A spraying drone's hub is built on an aluminium plate whose underside is 27 mm below the arms' axis plane. The hub needs an enclosure from below against mist and splash. Origin: hub centre, on the axis plane; x forward.

- The plate's flats are 176 mm from the centre at the six arms and 166 mm between them. It offers 3.4 mm holes at (±135, ±22) and (0, ±78), reached from above.
- A cover laps the outside down to height 0; its inner flats are at 189 and 181 mm. Six M3 screws hold it at +7.5 mm, midway between arms, square to its face, which leans in by 1.6° there.
- Arms of 40 mm, at ±30°, ±90° and ±150° from x, pass in 48 mm grommets, and one lead in a 10 mm grommet, all at height 0. The lead enters the flat that faces 60° to the right of forward, 48 mm from its middle towards the arm that points right.
- Four leg sockets, 28 mm thick and 54 mm long, already stand under the plate at (±60, ±122) and splay outward by 15°. Each gets a stuck-on foam seal.
- Leads enter by a 44 mm grommet at the centre and a 14 mm one at (−68, 18).
- Nothing may hang below −90 mm.
- 1,000 a year.

This is a tray with many openings and little load, so one ASA moulding with a 2 mm wall does it. ASA stands the sun unpainted.

The floor lies at −49.7 mm. Six tapered bosses rise from it to the plate and take 2.9 mm tapping screws from above, so no screw head faces the spray. The rim rises to +14 mm inside the cover with 0.3 mm of play. Both its faces have draft, so it thins from 2 mm at height 0 to about 1.2 mm at its edge.

The arm openings are half circles that run out through the rim. The core can then form them, and the grommets drop in from above. A 2 mm wall is too thin for a 4 mm long M3 insert, so a pad thickens it to about 4 mm at each cover screw.

The shell goes straight up over the splayed leg sockets, whose lower ends stand further outboard than their tops. Each opening, 38 × 31 mm, is therefore centred 9.5 mm outboard of the leg's top. A flat land 5 mm wide round it takes the foam seal.

The part in build123d (millimetres):

```python
"""Lower shell."""

import functools
import math
from build123d import *

UP = (Align.CENTER, Align.CENTER, Align.MIN)
DOWN = (Align.CENTER, Align.CENTER, Align.MAX)
CUT = Mode.SUBTRACT
ARM_Z = 612
ARM_ANGLES = [30 + 60 * k for k in range(6)]
SIDE_ANGLES = [60 * k for k in range(6)]
HUB_ARM_FLAT, HUB_SIDE_FLAT, HUB_EDGE_R = 171, 163, 20
HUB_ROWS = [(-32, 0.82), (-24, 0.996), (0, 1.0), (40, 0.993), (58, 0.84), (70, 0.42)]  # height, share of the full outline
SHELL_WALL, SHELL_PLAY = 2.0, 0.3
SHELL_R = HUB_EDGE_R - SHELL_WALL - SHELL_PLAY
SHELL_LIP = 14
SHELL_FLOOR = HUB_ROWS[0][0] - SHELL_R
SHELL_BOSSES = [(135, 22), (135, -22), (-135, 22), (-135, -22), (0, 78), (0, -78)]
SHELL_BOSS_D = 6.0
SHELL_PILOT_D = 2.3
CANOPY_SCREW_Z, INSERT_D, INSERT_L = 7, 4.0, 4
ARM_PORT_D = 48
POWER_PORT_D = 44
SIGNAL_PORT_D = 14
SIGNAL_PORT = (-68, 18)
ANTENNA_PORT_D = 10
ANTENNA_PORT_Y = -48
LEG_PORT, LEG_PORT_SHIFT, LEG_PORT_LAND = (38, 31), 9.5, 5  # the land round each port takes a foam seal
PLATE_T = 3
PLATE_GAP = 48
SKID_Y = 275
SKID_Z = 13
LEG_X, LEG_SPLAY = 60, 15
LEG_TOP_Z = ARM_Z - PLATE_GAP / 2 - PLATE_T
LEG_L = (LEG_TOP_Z - SKID_Z) / math.cos(math.radians(LEG_SPLAY))  # skid axis to bottom plate
LEG_TOP_Y = SKID_Y - LEG_L * math.sin(math.radians(LEG_SPLAY))


def sin(degrees):
    return math.sin(math.radians(degrees))


def cos(degrees):
    return math.cos(math.radians(degrees))


def polar(radius, angle, across=0.0):
    return radius * cos(angle) - across * sin(angle), radius * sin(angle) + across * cos(angle)


def outline(points, radius=0.0, plane=Plane.XY):
    """A closed outline with rounded corners."""
    with BuildSketch(plane) as s:
        Polygon(*points, align=None)
        if radius:
            fillet(s.vertices(), radius)
    return s.sketch


def hub_corners(arm_flat, side_flat):
    """Twelve corners: a narrow flat at each arm and a wide one between arms."""
    half = (side_flat - arm_flat * cos(30)) / sin(30)
    return [polar(arm_flat, angle, way * half) for angle in ARM_ANGLES for way in (-1, 1)]


def faceted(rings):
    """A solid with flat faces through rings of corners, each ring given as height and points."""
    rings = [[Vector(x, y, z) for x, y in points] for z, points in rings]
    sides = [[low[k - 1], low[k], high[k], high[k - 1]] for low, high in zip(rings, rings[1:]) for k in range(len(low))]
    return Solid(Shell([Face(Wire.make_polygon(corners)) for corners in (rings[0][::-1], *sides, rings[-1])]))


CORNERS = [(1, 1), (-1, 1), (-1, -1), (1, -1)]  # front left, rear left, rear right, front right
SCREW_FLAT_TILT = math.degrees(math.atan((1 - HUB_ROWS[3][1]) * HUB_SIDE_FLAT / HUB_ROWS[3][0]))
CANOPY_SEATS = [Rot(0, 0, angle) * Pos(HUB_SIDE_FLAT, 0, 0) * Rot(0, 90 - SCREW_FLAT_TILT, 0) * Pos(-CANOPY_SCREW_Z, 0, HUB_EDGE_R) for angle in SIDE_ANGLES]
PORT_START = 8  # from the hub's core to where a port begins
ARM_PORTS = [Rot(0, 0, angle) * Pos(HUB_ARM_FLAT + PORT_START, 0, 0) * Rot(0, 90, 0) for angle in ARM_ANGLES]
ANTENNA_ARM = 4
ANTENNA_PORT = Rot(0, 0, SIDE_ANGLES[ANTENNA_ARM + 1]) * Pos(HUB_SIDE_FLAT + PORT_START, ANTENNA_PORT_Y, 0) * Rot(0, 90, 0)
SPLIT_PORTS = [*((port, ARM_PORT_D) for port in ARM_PORTS), (ANTENNA_PORT, ANTENNA_PORT_D)]  # half in each shell, so the canopy lifts off alone


@functools.cache
def hub_skin(radius, open_top=False):
    """The hub's faceted body with rounded edges; open_top lets it flare on upward, as the lower shell's inside does."""
    rows = HUB_ROWS[:2] + [(24, 2 - HUB_ROWS[1][1])] if open_top else HUB_ROWS
    with BuildPart() as p:
        add(faceted([(z, hub_corners(HUB_ARM_FLAT * share, HUB_SIDE_FLAT * share)) for z, share in rows]))
        offset(amount=radius, kind=Kind.ARC)
    return p.part


LEG_PORTS = [Pos(a * LEG_X, b * (LEG_TOP_Y + LEG_PORT_SHIFT), SHELL_FLOOR) * Rot(0, 0, 90 * b) for a, b in CORNERS]  # x points outboard


def leg_port_plan(grow):
    with BuildSketch() as s:
        SlotOverall(*[size + 2 * grow for size in LEG_PORT])
    return s.sketch


def leg_wells(inset):
    """The flat seats round the leg ports, drawn in by inset."""
    with BuildPart() as p:
        extrude(Pos(0, 0, inset) * leg_port_plan(LEG_PORT_LAND - inset), amount=14, taper=-3)
    return [port * p.part for port in LEG_PORTS]


def shell_floor_ports():
    """Openings in the lower shell's floor: four legs, the power leads and the signal leads."""
    with BuildSketch(Plane.XY.offset(SHELL_FLOOR - 2)) as s:
        with Locations(*[(port.position.X, port.position.Y) for port in LEG_PORTS]):
            SlotOverall(*LEG_PORT, rotation=90)
        Circle(POWER_PORT_D / 2)
        with Locations(SIGNAL_PORT):
            Circle(SIGNAL_PORT_D / 2)
    return s.sketch


drilled = True

plate = -PLATE_GAP / 2 - PLATE_T
pad = HUB_SIDE_FLAT + SHELL_R - INSERT_L - 0.2
with BuildPart() as room:
    add(hub_skin(SHELL_R - SHELL_WALL, open_top=True))
    add(leg_wells(SHELL_WALL))
    for angle in SIDE_ANGLES:  # pads for the canopy's inserts
        loft([outline([polar(r, angle, y) for r, y in ((pad - lean, -7 - lean), (pad + 9, -7 - lean), (pad + 9, 7 + lean), (pad - lean, 7 + lean))], plane=Plane.XY.offset(z))
              for z, lean in ((SHELL_FLOOR, 0.6), (SHELL_LIP + 2, -0.15))], mode=CUT)
    with Locations(*[(x, y, plate) for x, y in SHELL_BOSSES]):
        Cone(SHELL_BOSS_D / 2 + 0.4, SHELL_BOSS_D / 2, plate - SHELL_FLOOR, align=DOWN, mode=CUT)
with BuildPart() as p:
    add(hub_skin(SHELL_R))
    add(leg_wells(0))
    add(room.part, mode=CUT)
    split(bisect_by=Plane.XY.offset(SHELL_LIP), keep=Keep.BOTTOM)
    with Locations(*[(x, y, plate) for x, y in SHELL_BOSSES]):
        Cone(SHELL_PILOT_D / 2 - 0.2, SHELL_PILOT_D / 2, plate - SHELL_FLOOR - SHELL_WALL, align=DOWN, mode=CUT)
    for port, diameter in SPLIT_PORTS:
        with Locations(port):
            Cylinder(diameter / 2, 20, align=UP, mode=CUT)
        extrude(port * outline([(0, -diameter / 2), (0, diameter / 2), (-20, diameter / 2 + 1), (-20, -diameter / 2 - 1)]), amount=20, mode=CUT)
    extrude(shell_floor_ports(), amount=14, mode=CUT)
    if drilled:
        with Locations(*CANOPY_SEATS):
            Cylinder(INSERT_D / 2, 20, mode=CUT)

result = p.part
```
